Each driving wheel of a 4.3 kg cleaning robot needs a running surface that grips wood, tile and thin rugs.

- It sits on a PC-ABS hub, 57 mm across and 16 mm wide, with six keys across the seat, each 2 mm wide and 0.9 mm high.
- The axle runs 32.5 mm above the floor.
- The gearbox wall is 9 mm outboard of the wheel's mid-plane.
- Load 21 N a wheel; torque up to 0.6 N m, both directions.
- It has to pull the robot over 5 mm door bars.
- It must not creep round the hub or work off sideways, and must run true, because distance is measured from wheel turns.
- Damp floors, dust and hair.
- Yearly need: 200,000.

Distance is counted in wheel turns, so the running diameter matters. A tyre stretched onto the hub would change size with its fit. I mould TPE directly over the hub instead, so the 65 mm diameter comes from the tool. The material closes round the six keys, and they carry the drive: 0.6 N m at the 28.5 mm seat is 21 N in all. Sideways, nothing in the shape holds the tyre: the seat is smooth and the keys run straight across it. Only the bond does that, so the TPE must be a grade made to bond to PC-ABS; an ordinary one could work off. A sideways push as great as the 21 N load is then only 0.007 MPa over the seat's 2,900 mm².

For the door bar's edge I want something to hook on, so the tread has blocks 1.6 mm high. There are two rows of 22, offset by half a pitch, so a block in one row meets the floor while the other row has a gap. That keeps the wheel from bumping. Under the grooves at least 2.1 mm of material remains, and 1.2 mm over the keys. The mould parts between the rows, and each row tapers by 1.5° toward its side to release.

The part in build123d (millimetres):

```python
"""Tyre. Moulded onto its hub, so that it runs at the size drawn."""

import math
from build123d import *

DRAFT = 0.6
WHEEL_D = 65
WHEEL_W = 16
TREADS, TREAD_DEPTH, HUB_D = 22, 1.6, 57


def outline(points, r=0):
    """A polygon with corners of radius r; a third number is that corner's own radius."""
    with BuildSketch() as sketch:
        Polygon(*(p[:2] for p in points), align=None)
        for p in points:
            if radius := p[2] if len(p) > 2 else r:
                fillet(sketch.vertices().sort_by_distance((p[0], p[1], 0))[0], radius)
    return sketch.face()


def rect(x0, x1, y0, y1, r=0):
    return outline([(x0, y0), (x1, y0), (x1, y1), (x0, y1)], r)


def prism(face, z0, z1, draft=DRAFT):
    """The face, laid at z0 and extruded to z1; it narrows on its way by the draft."""
    solid = Solid.extrude(Pos(0, 0, z0) * face.face(), (0, 0, z1 - z0))
    walls = [f for f in solid.faces() if abs(f.normal_at().Z) < 0.5]
    return solid.draft(walls, Plane((0, 0, z0), z_dir=(0, 0, z1 - z0)), draft) if draft else solid


def block(x0, x1, y0, y1, z0, z1, draft=0, r=0):
    return prism(rect(x0, x1, y0, y1, r), z0, z1, draft)


def post(x, y, d, z0, z1, draft=DRAFT):
    """A round boss, d across at z0, that narrows toward z1."""
    length, foot = abs(z1 - z0), Plane((x, y, z0), x_dir=(1, 0, 0), z_dir=(0, 0, z1 - z0))
    return Solid.make_cone(d / 2, d / 2 - length * tan(draft), length, foot) if draft else Solid.make_cylinder(d / 2, length, foot)


def tan(degrees):
    return math.tan(math.radians(degrees))


def polar(r, degrees, about=(0, 0)):
    return about[0] + r * math.cos(math.radians(degrees)), about[1] + r * math.sin(math.radians(degrees))


def hub_rim(z0, z1):
    """The seat between hub and tyre, with six keys."""
    return [post(0, 0, HUB_D, z0, z1), *(Rot(0, 0, 60 * k) * block(HUB_D / 2 - 1, HUB_D / 2 + 0.9, -1, 1, z0, z1, DRAFT) for k in range(6))]


r, pitch, edges = WHEEL_D / 2, 360 / TREADS, []
for k in range(TREADS):
    top = [polar(r, pitch * (k + f)) for f in (-0.3, 0, 0.3)]
    low = [polar(r - TREAD_DEPTH, pitch * (k + f)) for f in (0.36, 0.64)]
    edges += [Edge.make_three_point_arc(*top), Edge.make_line(top[2], low[0]), Edge.make_line(*low), Edge.make_line(low[1], polar(r, pitch * (k + 0.7)))]
row = Face(Wire(edges))
with BuildPart() as part:
    add([prism(row, 0, WHEEL_W / 2, 1.5), prism(Rot(0, 0, pitch / 2) * row, 0, -WHEEL_W / 2, 1.5)])
    add(hub_rim(-WHEEL_W / 2, WHEEL_W / 2), mode=Mode.SUBTRACT)

result = part.part
```
